A spring balancer pulls on a robot's lower arm through a spherical roller bearing, and this pin carries the bearing.

The arm has a boss with a machined face, our datum. A 40 mm bore goes 58 mm deep into it, and an M16 thread continues from the bore's floor. The bearing's inner ring, 40 mm bore and 28 mm wide, sits directly on the boss face and must be clamped there without play. The bearing's housing ends 36 mm from the face, and the pin should not stand out beyond it.

The pull acts across the pin at the middle of the bearing. It reaches 30 kN and varies with every stroke. The pin must go in by hand while a jack holds the bearing in line, and come out again for service. 1,500 a year, outdoors-grade damp.

The pin is a short cantilever. Its load acts 14 mm out from the boss, so it bends by 30,000 × 14 = 420 N m. With a 17.5 mm hole through a 40 mm shank the section is 6.05 cm³, and the stress 69 MPa. That is modest for 42CrMo4, which also suits the varying load.

One screw does all the fixing. It passes through the 17.5 mm hole into the M16 thread and pulls a 50 mm head, 7 mm thick, against the inner ring. The shank is 85.5 mm long and stops 0.5 mm short of the bore's floor. Without that gap the pin could bottom before it clamps the ring. The pin's head ends 35 mm from the boss face, inside the bearing's housing; only the screw's own head stands out.

At 39.98 mm the shank slides in by hand. It can't be relied on to come out by hand: the head lies 1 mm inside the bearing's housing, and a plain face would leave nothing to pull on. So the head's outer face has two M5 threads for a puller, 10 mm deep and opposite each other on a 32 mm circle. There they clear the screw's 24 mm head by 1.5 mm, and stay as far inside the shank's surface.

All surfaces but the two threads are coaxial, so the pin is turned complete; the threads are then drilled and tapped, and the pin is oiled. Oil protects it only until it is fitted: in the damp the bare steel would soon rust, and the shank stick in its bore. So the shank goes in with a thin coat of waterproof grease, and the head, its two threads and its screw are waxed over once tightened.

The part in CadQuery (millimetres):

```python
"""Eye pin. Its z runs along the pin and out of the arm; the boss face lies at z = 151."""

import math
import cadquery as cq

CLEAR_HOLE = {4: 4.5, 5: 5.5, 6: 6.6, 8: 9, 10: 11, 12: 13.5, 16: 17.5, 24: 25}
TRUNNION = (380, 165, 650)
EYE_PIN = 40
EYE_PIN_FROM = 93
EYE_PIN_TO = 186
EYE_BEARING = (40, 80, 28)
PULLER_CIRCLE, PULLER_THREAD, PULLER_CORE, PULLER_DEEP = 32, 5, 4.2, 10  # two M5 threads in the head, by which the pin is pulled out

EAR_FACE = TRUNNION[1] - EYE_BEARING[2] / 2
start = EYE_PIN_FROM + 0.5
shoulder = EAR_FACE + EYE_BEARING[2]
lead = 0.5

pin = (
    cq.Workplane("XY", origin=(0, 0, start))
    .circle((EYE_PIN - 0.02) / 2)
    .extrude(shoulder - start)
    .faces("<Z")
    .edges()
    .chamfer(lead)
)
head = (
    cq.Workplane("XY", origin=(0, 0, shoulder))
    .circle(50 / 2)
    .extrude(EYE_PIN_TO - shoulder)
    .edges("%CIRCLE")
    .chamfer(lead)
)
piece = (
    pin.union(head)
    .faces(">Z")
    .workplane(origin=(0, 0, EYE_PIN_TO))
    .hole(CLEAR_HOLE[16])
    .edges(cq.selectors.RadiusNthSelector(0))
    .chamfer(lead)
)

r = PULLER_CORE / 2
deep = PULLER_DEEP + 2.4  # drilled three turns deeper than tapped
puller = (
    cq.Workplane("XZ")
    .polyline([
        (0, 1),
        (PULLER_THREAD / 2, 1),
        (PULLER_THREAD / 2, -PULLER_DEEP),
        (r, -PULLER_DEEP),
        (r, -deep),
        (0, -deep - r * math.tan(math.radians(31))),
    ])
    .close()
    .revolve(360, (0, 0), (0, 1))
)
for side in (-1, 1):
    piece = piece.cut(puller.translate((side * PULLER_CIRCLE / 2, 0, EYE_PIN_TO)))

result = piece
```
